Job: turn finger pressure into clicks on eight board switches behind an instrument's front, and keep drips off the board. 600 a year.

Datum is the board's front face, at the centre of the four-way key; x right, y up. The switches are 2.1 mm high. Four serve single keys at x -59 and -38, y ±10.5. The other four lie 12 mm from the datum: right, up, left and down.

The front has openings of 16.8 mm for the single keys and 39.8 mm for the four-way key. Its inner face slopes from 8.7 mm above the board at y -24 to 6.5 at y 24. Its outer face lies at most 11.0 above the board at the keys, which must stand proud of it. Bosses 4.6 mm across at the board stand at x -75.5 and 29.5, y ±20.

Separate caps with springs would leave gaps for liquid. One silicone pressing makes all keys, their return springs and the seal.

A web 1 mm thick carries the keys. It lies 5.2 to 6.2 mm above the board, which leaves 0.3 mm under the lowest part of the front. A rim 2 mm wide is glued to the board all round. The mat is 95 x 48 mm and passes between the bosses.

The front clears the web by 0.3 mm at the top and 2.5 mm at the bottom, so it doesn't press the rim on the board, and drips would creep under a loose one. A ridge on the web, squeezed by 0.3 mm, would not cure that. Some 550 mm² of silicone, with a modulus of about 2.5 MPa and strained by 3 to 4%, push with about 50 N. The board is 1.6 mm thick and held only at the four bosses, 105 mm apart. Such a push, if it lasted, would bow it by over 1 mm, so midway the squeeze would be gone.

Glue needs no push. Neutral-curing silicone adhesive of the alkoxy type, which spares the copper as the oxime type may not, joins rim and board, and the rim ends 0.1 mm above the board to leave room for the film. A jig centres the mat by its caps while the glue cures. Mat and board then go into the front as one, and are replaced as one.

The glued rim shuts in air 5.2 mm deep. Cooled by 10 °C, it shrinks by 3% and could pull the keys down by nearly 0.2 mm, onto their switches. The board's designer is asked for a vent hole of 1 mm at the datum, which opens to the dry side behind.

The glue keeps drips off the board only inside the rim. Those that pass the caps run down the web and off its lower edge, and can wet the board's border outside the rim. The designer is therefore also asked to keep that border free of tracks and parts.

Under each key, and under each arrow of the four-way key, a 4 mm stem ends 0.2 mm above its switch, so nothing is pressed at rest.

The caps are 16 and 39 mm across, 0.4 mm clear of their openings all round, and end 11.5 mm above the board, 0.5 mm proud at the worst place. Their top edges are rounded by 0.8 mm. Two crossed grooves, 1.4 mm wide and 2 deep, divide the large cap into four fields that a finger can feel.

CAD program (build123d, mm):

```python
"""Key mat. The brief's datum lies at (94, 219, 5.1) here; x points right, y up and z out of the front."""

from math import cos, radians, sin
from build123d import *

HANGING = (Align.CENTER, Align.CENTER, Align.MAX)


def polar(r, angle, z=0.0):
    return (r * cos(radians(angle)), r * sin(radians(angle)), z)


def corners(x, y, w, h):
    return [(x + sx * w / 2, y + sy * h / 2) for sy in (-1, 1) for sx in (-1, 1)]


def figures(openings, z=0.0):
    """A sketch of circles (x, y, d) and rectangles (x, y, width, height, corner radius)."""
    with BuildSketch(Plane.XY.offset(z)) as sketch:
        for x, y, *size in openings:
            with Locations((x, y)):
                if len(size) == 1:
                    Circle(size[0] / 2)
                elif not size[2]:
                    Rectangle(*size[:2])
                elif 2 * size[2] == min(size[:2]):
                    SlotOverall(max(size[:2]), min(size[:2]), rotation=90 * (size[1] > size[0]))
                else:
                    RectangleRounded(*size)
    return sketch.sketch


BOARD_T = 1.6
KEYPAD_Z = 219
KEY_D, KEYS_AT, ROCKER_D, ROCKER_X, KEY_TOP = 16, corners(45.5, KEYPAD_Z, 21, 21), 39, 94, 16.6
ARROWS_AT = [(ROCKER_X + x, KEYPAD_Z + y) for x, y, z in (polar(12, 90 * k) for k in range(4))]
BOARD_BACK, SWITCH_H = 3.5, 2.1
BOARD_FRONT = BOARD_BACK + BOARD_T
MAT, MAT_WEB = (71, KEYPAD_Z, 95, 48, 3), (10.3, 11.3)
GLUE_T = 0.1  # the film between rim and board

x, y, w, h, r = MAT
with BuildPart() as mat:
    extrude(figures([MAT], BOARD_FRONT + GLUE_T), MAT_WEB[1] - BOARD_FRONT - GLUE_T)
    extrude(figures([(x, y, w - 4, h - 4, r - 2)], BOARD_FRONT), MAT_WEB[0] - BOARD_FRONT, mode=Mode.SUBTRACT)
    extrude(figures([(*at, 4) for at in KEYS_AT + ARROWS_AT], MAT_WEB[0]), BOARD_FRONT + SWITCH_H + 0.2 - MAT_WEB[0])
    extrude(figures([*((*at, KEY_D) for at in KEYS_AT), (ROCKER_X, KEYPAD_Z, ROCKER_D)], MAT_WEB[1]), KEY_TOP - MAT_WEB[1])
    fillet(mat.edges().group_by(Axis.Z)[-1], 0.8)
    with Locations(*(Pos(ROCKER_X, KEYPAD_Z, KEY_TOP) * Rot(0, 0, a) for a in (45, -45))):
        Box(ROCKER_D + 2, 1.4, 2, align=HANGING, mode=Mode.SUBTRACT)

result = mat.part
```
